The drive of a powered ankle brace swings on two short steel pins, one at each side. Each pin needs a bearing in the drive's frame.

Sizes, from the outer face of the frame's ear:
- Ear: 5 mm thick, with a 7.00 mm hole.
- Fork cheek: inner face 3 mm outside the datum, outer face 8 mm.
- Pin: 4.98 mm, 12 mm long, with a 0.6 mm chamfer on its inner end, slid in from outside. It must stop flush with the cheek's outer face.
- A cover with a 10.6 mm hole surrounds the joint.
- Another part's face lies 6.5 mm inside the datum.

Duty: under 3° of swing at each step, 165 N per pin each step, 350 N on the toes-up stop and 700 N in a stumble. No lubrication, some sweat. The drive comes out for service, so the part must be easy to remove. 40 a year.

Small swings without grease suit acetal on a ground pin. It is turned from bar, which needs no tool for 40 pieces.

The body is 6.96 mm and slides into the ear by hand. A 10 mm flange, 2.9 mm thick, fills the space to the cheek but for 0.1 mm, so the cheek holds the bush in and no fastener is needed. The flange stands outside the ear with nothing behind it, so only the 3.4 mm of full pin within the ear counts as bearing: at 350 N the mean pressure is 350 / (4.98 × 3.4) = 21 MPa, and at 700 N in a stumble 41 MPa. Acetal yields at about 65 MPa, so the bush holds.

The bore is 5.05 mm and blind. Its floor lies 4.2 mm inside the ear's face, 0.2 mm beyond the flush pin's end, so the pin can't be pushed in too far. A 2.5 mm vent in the floor lets air out as the pin goes in. The reamed bore stops 0.5 mm short of the floor, which leaves room for the reamer's lead.

The model, in CadQuery:

```python
"""Pivot bush."""

import cadquery as cq

BREAK = 0.3
FORK_IN = 21
FORK_OUT = 26
PIN_L = 12
BUSH_D = 6.96
BUSH_BORE = 5.05
BUSH_FLANGE = 10
BUSH_PILOT, BUSH_VENT, REAM_SHORT = 4.8, 2.5, 0.5  # the floor of each bush stops its pin flush with the cheek
COVER_STEP = 3
FRAME_R = 15
EAR_IN = 13
EAR_OUT = FRAME_R + COVER_STEP


def pivot_bush_profile():
    flange, length, floor = FORK_IN - 0.1 - EAR_OUT, EAR_OUT - EAR_IN, FORK_OUT - PIN_L - EAR_OUT - 0.2
    return [(BUSH_VENT / 2, -length), (BUSH_D / 2 - BREAK, -length), (BUSH_D / 2, -length + BREAK), (BUSH_D / 2, 0), (BUSH_FLANGE / 2, 0), (BUSH_FLANGE / 2, flange),
            (BUSH_BORE / 2, flange), (BUSH_BORE / 2, floor + REAM_SHORT), (BUSH_PILOT / 2, floor + REAM_SHORT), (BUSH_PILOT / 2, floor), (BUSH_VENT / 2, floor)]


points = pivot_bush_profile()

result = cq.Workplane("XZ").polyline(points).close().revolve(360, (0, 0), (0, 1))
```
